- Job: shows a robot arm's state all round its wrist, by light from lamps inside.
- Datum: the shoulder of an aluminium body, z = 0. From there a rim 76 mm across runs to z = 5, with six windows 14 mm wide for the light.
- A metal flange seats on the rim's end at z = 5. It must not clamp the part.
- Body and flange are 84 mm across; the part lies flush with them.
- Sealing: one O-ring 78.5 × 1.5 mm on each side, squeezed to 1.15 mm between part and metal.
- Indoors, 0 to 40 °C, dust and splashes, occasional knocks.
- 1,000 a year.

The ring has to pass light, take knocks and seal without being clamped. Polycarbonate with a diffusing filler spreads six separate patches of light and is tough. At 1,000 a year a simple two-part mould, opening along the axis, is enough.

The ring is 4.8 mm wide in the 5 mm gap, so it floats between its O-rings with 0.1 mm on each side. Each groove is 1.05 mm deep; with that 0.1 mm the cord has its 1.15 mm. The grooves are 2 mm wide at the mouth, to give the squeezed cord room, and leave 2.7 mm of plastic between their floors.

The bore is 76.3 mm at its narrow end. Cooling by 20 K shrinks the ring only about 0.06 mm more than the rim, so it stays free. Outside, bore and groove walls each lean by 0.05 mm, as draft.

The model, in CadQuery:

```python
"""Light ring. Here z = 0 is its lower face, which floats 0.1 mm above the body's shoulder."""

import cadquery as cq

SMALL_R = 42
LIGHT_W = 5
LIGHT_WALL = 4
LIGHT_SEAL = dict(bore=78.5, cord=1.5, squeezed=1.15, room=2, play=0.1)  # an O-ring in a groove in each face of the light ring


def half_section(*points):
    """The sketch of a round piece, from its (radius, z) corners."""
    return cq.Workplane("XZ").polyline(points).close()


LIGHT_RING_W, LIGHT_GROOVE = LIGHT_W - 2 * LIGHT_SEAL["play"], LIGHT_SEAL["squeezed"] - LIGHT_SEAL["play"]
LIGHT_BORE_R, LIGHT_SEAL_R = SMALL_R - LIGHT_WALL + 0.15, (LIGHT_SEAL["bore"] + LIGHT_SEAL["cord"]) / 2

ring = half_section(
    (SMALL_R, 0), (SMALL_R - 0.05, LIGHT_RING_W), (LIGHT_BORE_R, LIGHT_RING_W), (LIGHT_BORE_R + 0.05, 0)
).revolve(360, (0, 0, 0), (0, 1, 0))

inner, outer = LIGHT_SEAL_R - LIGHT_SEAL["room"] / 2, LIGHT_SEAL_R + LIGHT_SEAL["room"] / 2
for face, floor in ((0, LIGHT_GROOVE), (LIGHT_RING_W, LIGHT_RING_W - LIGHT_GROOVE)):
    groove = half_section((inner, face), (outer, face), (outer - 0.05, floor), (inner + 0.05, floor))
    ring = ring.cut(groove.revolve(360, (0, 0, 0), (0, 1, 0)))

result = ring
```
